Design the working face of an octagonal welding table that tilts until upright.

1. The side walls below it form an octagon 1,000 mm across flats and are 15.88 mm thick.
2. Ribs 7.94 mm thick cross beneath it, centred 175 mm from the middle in both directions. No hole may meet them.
3. Fixtures use 28 mm holes on a 100 mm grid, with one more in the middle of each square.
4. Ball-locking bolts pass a 12.7 mm stop and this part. Their 10 mm balls sit 31 mm below the collar and must bear on a 45 degree face.
5. Eight M12 bolts below, at (150, 50) and (50, 150) mm and their mirror images, are tightened from above.
6. Work weighs up to 250 kg. The lifting gear is near its limit, so this part may weigh 95 kg at most.
7. Operators set out work by eye along the grid.
8. The face must stay flat after the table is welded. 40 a year.

The bolt decides the thickness. A 10 mm ball touches a 45 degree face 31 - 5 sin 45 = 27.5 mm below the collar, which is 14.8 mm below the table's face. A 15 mm plate with a 1 mm chamfer on its underside puts the seat there. It weighs about 87 kg with its holes.

The grid gives 145 holes. Those nearest a rib leave 6 mm to it, and eight of them lie right over the M12 bolts, so a key passes through. The upper edges have a 1 mm chamfer to lead bolts in. Grooves 0.6 mm wide and 0.3 mm deep mark the 100 mm grid.

The octagon is laser-cut from 19 mm S355, which welds well to walls and ribs. Welding pulls the plate out of flat, so the spare 4 mm is faced off only after the table is welded and stress-relieved. The holes are bored then too, from one zero, so the grid is true to the finished face.

The part in CadQuery (millimetres):

```python
"""Table top."""

import math
import cadquery as cq

flats = 1000
top_t = 15
grid = 100
grid_hole = 28
score_w = 0.6
score_d = 0.3
seat_depth = 14  # from the outer face to the chamfer that the quick bolts' balls bear on, alike in top and walls
top_seat = top_t - seat_depth
side = flats * math.tan(math.pi / 8)

steps_out = range(-9, 10)
top_holes = [(i * grid / 2, k * grid / 2) for i in steps_out for k in steps_out if (i + k) % 2 == 0 and abs(i) + abs(k) <= 12]
score_lines = [(k * grid, min(flats / 2, (flats + side) / 2 - abs(k) * grid) - 3) for k in range(-4, 5)]  # place, half length

corners = [
    (flats / 2, -side / 2),
    (flats / 2, side / 2),
    (side / 2, flats / 2),
    (-side / 2, flats / 2),
    (-flats / 2, side / 2),
    (-flats / 2, -side / 2),
    (-side / 2, -flats / 2),
    (side / 2, -flats / 2),
]

table_top = (
    cq.Workplane("XY")
    .polyline(corners)
    .close()
    .extrude(-top_t)
    .pushPoints(top_holes)
    .hole(grid_hole)  # system 28
)
table_top = table_top.faces(">Z").edges("%CIRCLE").chamfer(1)
table_top = table_top.faces("<Z").edges("%CIRCLE").chamfer(top_seat)  # the quick bolts' balls bear here

for place, half in score_lines:
    for plane in ("XZ", "YZ"):
        score = (
            cq.Workplane(plane)
            .polyline([(place - score_w / 2, 0), (place, -score_d), (place + score_w / 2, 0)])
            .close()
            .extrude(half, both=True)
        )
        table_top = table_top.cut(score)

result = table_top
```
